The motor in a conveyor drum drives its gearbox through this pinion, at 1,350 rpm loaded and up to 1,500 rpm empty. A jam asks 1.13 Nm of it.

It sits on the end of the rotor shaft, on a ground seat 7.025 mm across and 12 mm long that ends at a 7.8 mm step. It meshes with four acetal planets: 20 teeth, module 1.5, 20°, 8 mm wide, 30 mm from the axis. The step lies 2 mm to the motor's side of the planets. Beyond them, a standing shaft end leaves 4.9 mm free.

Motor and gearbox are located from opposite ends of the drum, so their tolerances add up here. At assembly the motor slides in blind. The pinion first passes through a bearing with a 35 mm bore and then has to find its way between the planets. It runs in oil for 20,000 h. We make 20,000 drums a year and cut gears ourselves.

This is the fastest gear, and it has only a 7 mm seat to hold on by. A plastic bore would creep and let go there, so the pinion is steel 16MnCr5, bored 7.00 mm for a press of 0.025 mm. It is turned and hobbed, then case hardened against wear, and the bore is ground last.

Twenty teeth of module 1.5 suit the 30 mm centre distance. They make it 33 mm across, which passes the 35 mm bearing with 1 mm to spare all round. Each mesh carries only 1.13 / (0.015 x 4) = 19 N in a jam.

It is 12 mm wide against planets of 8 mm, so it overlaps them by 2 mm at each end, for the tolerances that shift the motor. The leading end has a chamfer 1.5 mm long and 3 mm deep, which guides the teeth in between the planets and uses 1.5 mm of that overlap. The mesh therefore stays full with the motor up to 2 mm too far in, but only 0.5 mm too far back. At 2 mm too far back, full teeth still meet 8 - 1.5 = 6.5 mm of the planets' width, and 19 N on that is only 2.9 N per mm.

The teeth run from end to end without a shoulder, so the hob can run out freely.

CAD program (build123d, mm):

```python
"""Pinion."""

from math import acos, cos, degrees, pi, radians, sin, tan
from build123d import *

MODULE = 1.5
PRESSURE = 20
BACKLASH = 0.2
SUN_Z = 20
PINION_W = 12
PINION_LEAD = 1.5
PINION_BORE = 7


def polar(radius, angle):
    return radius * cos(radians(angle)), radius * sin(radians(angle))


def revolved(*corners):
    """A solid about z, from its section's corners: (r, z), or (r, z, fillet radius)."""
    with BuildPart() as solid:
        with BuildSketch(Plane.XZ) as section:
            Polygon(*[c[:2] for c in corners], align=None)
            for r, z, size in [c for c in corners if len(c) == 3]:
                fillet(section.vertices().sort_by_distance((r, z, 0))[0], size)
        revolve(axis=Axis.Z)
    return solid.part


def gear(teeth, shift=0, ring=False, grow=0):
    """Involute teeth with round roots, the first on +x, grown all round by grow. With ring, the room inside a ring gear."""
    angle, pitch_r = radians(PRESSURE), MODULE * teeth / 2
    base = pitch_r * cos(angle)
    thick = MODULE * (pi / 2 + 2 * shift * tan(angle)) + (BACKLASH if ring else -BACKLASH) / 2 + 2 * grow / cos(angle)
    if ring:
        root = low = pitch_r - 0.8 * MODULE + grow
        high, tip = pitch_r + 1.1 * MODULE + grow, pitch_r + 1.25 * MODULE + grow
    else:
        root, tip = pitch_r + (shift - 1.25) * MODULE + grow, pitch_r + (shift + 1) * MODULE + grow
        low, high = max(base, root + 0.3 * MODULE), tip

    def flank(r, middle, side):
        roll = acos(base / r)
        return polar(r, middle + side * degrees(thick / 2 / pitch_r + tan(angle) - angle - tan(roll) + roll))

    step, mid = 360 / teeth, (2 * low + high) / 3
    with BuildSketch() as outline:
        with BuildLine():
            for a in [k * step for k in range(teeth)]:
                ThreePointArc(*[flank(r, a, -1) for r in (low, mid, high)])
                ThreePointArc(flank(high, a, -1), polar(tip, a), flank(high, a, 1))
                ThreePointArc(*[flank(r, a, 1) for r in (high, mid, low)])
                ThreePointArc(flank(low, a, 1), polar(root, a + step / 2), flank(low, a + step, -1))
        make_face()
    return outline.sketch


def pinion_blank():
    """Corners of the tip circle; its chamfer leads the teeth in between the planets."""
    tip = MODULE * (SUN_Z / 2 + 1)
    return [(tip - 2 * PINION_LEAD, 0), (tip, PINION_LEAD), (tip, PINION_W)]


(r, _), (tip, _), _ = pinion_blank()
with BuildPart() as pinion:
    with BuildSketch():
        add(gear(SUN_Z))
        Circle(PINION_BORE / 2, mode=Mode.SUBTRACT)
    extrude(amount=PINION_W)
    add(revolved((r, 0), (2 * tip - r, 0), (2 * tip - r, 2 * PINION_LEAD)), mode=Mode.SUBTRACT)

result = pinion.part
```
